Gas panels for silane or ammonia need a small shut-off valve where a line turns a corner. This is its body; a diaphragm actuator screws into the front.

Depths are from the plane of the tubes, positive to the front.
- Tubes: 6.35 x 1, orbitally welded. One comes from the right and one from above; both end 22 from the valve's axis.
- Seat: PEEK ring, 7 outside, 3 bore, from 5 to 8.1. It must be held for good, without loose parts in the gas.
- Diaphragm: foils of 16.8 diameter, gas side at 8, free over 15.
- Actuator: male thread M18 x 1, which clamps the foils; its hexagon, 24 across flats, starts at 20.
- Behind: spacers end at -12. Through them come two M4 screws, which reach 5 into the body: one 10 left of the valve's axis and 10 below it, one 10 right and 10 above.
- 14.7 MPa; no passage under 2.5 mm; little trapped gas.
- Clean, corrosion-resistant, indoors.
- 1,000 a year, five per cabinet.

Between the two ports the gas has to pass the seat, cross under the diaphragm and turn a right angle, all in a small space. A 3 mm hole leads up through the seat. A 2.5 mm hole, 5.5 off the axis, leads back down from the chamber to the upper port. The two 4.3 mm cross drillings stay 2 mm apart, so the seat is the only way between them.

316L resists both gases and welds cleanly to the tubes. The body is milled from solid and electropolished, which leaves little for particles to cling to. The weld stubs are part of it, 6 mm long with walls of 1.03, and carry 14.7 x 4.3/2.05 = 31 MPa.

The block is 32 square, which leaves 7 mm round the M18 thread. Its front face ends at 19, 1 mm short of the actuator's hexagon, so tightening clamps the foils and not the hexagon.

The seat is pressed into a 7 mm pocket, and a punch then folds the pocket's rim 0.3 inward over it. No screw or ring is needed in the gas.

The part in FreeCAD (millimetres):

```python
"""Angle valve body, lying on its back: x runs to the right and y up from the valve's axis, z to the front from the plane of the tubes."""

import math

import FreeCAD as App
import Part
from FreeCAD import Vector

PITCH = {3: 0.5, 4: 0.7, 5: 0.8, 6: 1, 8: 1.25, 12: 1.75}
TUBE_D = 6.35
STUB = 6
BLOCK = 32
BLOCK_BACK = 12
BLOCK_TOP = 19
BLOCK_SCREW = 10
BLOCK_THREAD = 6.5
PASSAGE = 4.3
PORT = BLOCK / 2 + STUB
VALVE_PORT, SIDE_PORT, SIDE_PORT_R = 3, 2.5, 5.5
SIDE_PASSAGE = SIDE_PORT_R - SIDE_PORT / 2 - 0.1
SEAT_D = 7
SEAT_Z = 5
STAKE_LIP, STAKE_GROOVE = (0.3, 0.6), (7.7, 0.5, 0.32)  # a ring punch closes the pocket over the seat, and coins the seat to its height from the ledge
CHAMBER_D, CHAMBER_Z, LEDGE_D, LEDGE_Z = 15, 7.5, 17, 8
CAVITY_THREAD = 18
CAVITY_THREAD_Z = 10


def boss(d, z0, z1, at=(0, 0), axis=Vector(0, 0, 1)):
    base = Vector(at[0], at[1], 0) + axis * min(z0, z1)
    return Part.makeCylinder(d / 2, abs(z1 - z0), base, axis)


def tap(body, d, face, depth, at=(0, 0)):
    """A blind thread; its core hole runs three pitches further. A negative depth goes down."""
    body = body.cut(boss(d, face, face + depth, at))
    return body.cut(boss(d - PITCH[d], face, face + depth + math.copysign(3 * PITCH[d], depth), at))


def revolved(points, at=(0, 0)):
    """A closed outline of (radius, z) turned about an upright axis."""
    outline = [Vector(at[0] + r, at[1], z) for r, z in points]
    face = Part.Face(Part.makePolygon(outline + outline[:1]))
    return face.revolve(Vector(at[0], at[1], 0), Vector(0, 0, 1), 360)


def weld_port(body, at, angle, start, reach=PORT):
    """A weld end 6.35 on a block's side, with its passage drilled in as far as start."""
    axis = Vector(math.cos(math.radians(angle)), math.sin(math.radians(angle)), 0)
    body = body.fuse(boss(TUBE_D, reach - STUB, reach, at, axis))
    return body.cut(boss(PASSAGE, start, reach, at, axis))


def valve_cavity(body, at, staked):
    """Thread, diaphragm ledge, chamber and seat pocket, as milled or as staked; the side port leads to a weld end on top."""
    for d, floor in ((CAVITY_THREAD, CAVITY_THREAD_Z), (LEDGE_D, LEDGE_Z), (CHAMBER_D, CHAMBER_Z), (VALVE_PORT, 0)):
        body = body.cut(boss(d, floor, BLOCK_TOP, at))
    (lip, high), (ring, wide, deep), r = STAKE_LIP, STAKE_GROOVE, SEAT_D / 2
    if staked:
        body = body.cut(revolved([(0, SEAT_Z), (r, SEAT_Z), (r, CHAMBER_Z - high), (r - lip, CHAMBER_Z), (0, CHAMBER_Z)], at))
        body = body.cut(revolved([((ring - wide) / 2, CHAMBER_Z), (ring / 2, CHAMBER_Z - deep), ((ring + wide) / 2, CHAMBER_Z)], at))
    else:
        body = body.cut(boss(SEAT_D, SEAT_Z, CHAMBER_Z, at))
    body = body.cut(boss(SIDE_PORT, 0, CHAMBER_Z, (at[0], at[1] + SIDE_PORT_R)))
    return weld_port(body, at, 90, SIDE_PASSAGE)


staked = True
angle = 0

body = Part.makeBox(BLOCK, BLOCK, BLOCK_BACK + BLOCK_TOP, Vector(-BLOCK / 2, -BLOCK / 2, -BLOCK_BACK))
body = valve_cavity(body, (0, 0), staked)
body = weld_port(body, (0, 0), angle, -PASSAGE / 2)
for screw in ((-BLOCK_SCREW, -BLOCK_SCREW), (BLOCK_SCREW, BLOCK_SCREW)):
    body = tap(body, 4, -BLOCK_BACK, BLOCK_THREAD, screw)

result = body.removeSplitter()
Part.show(result)
```
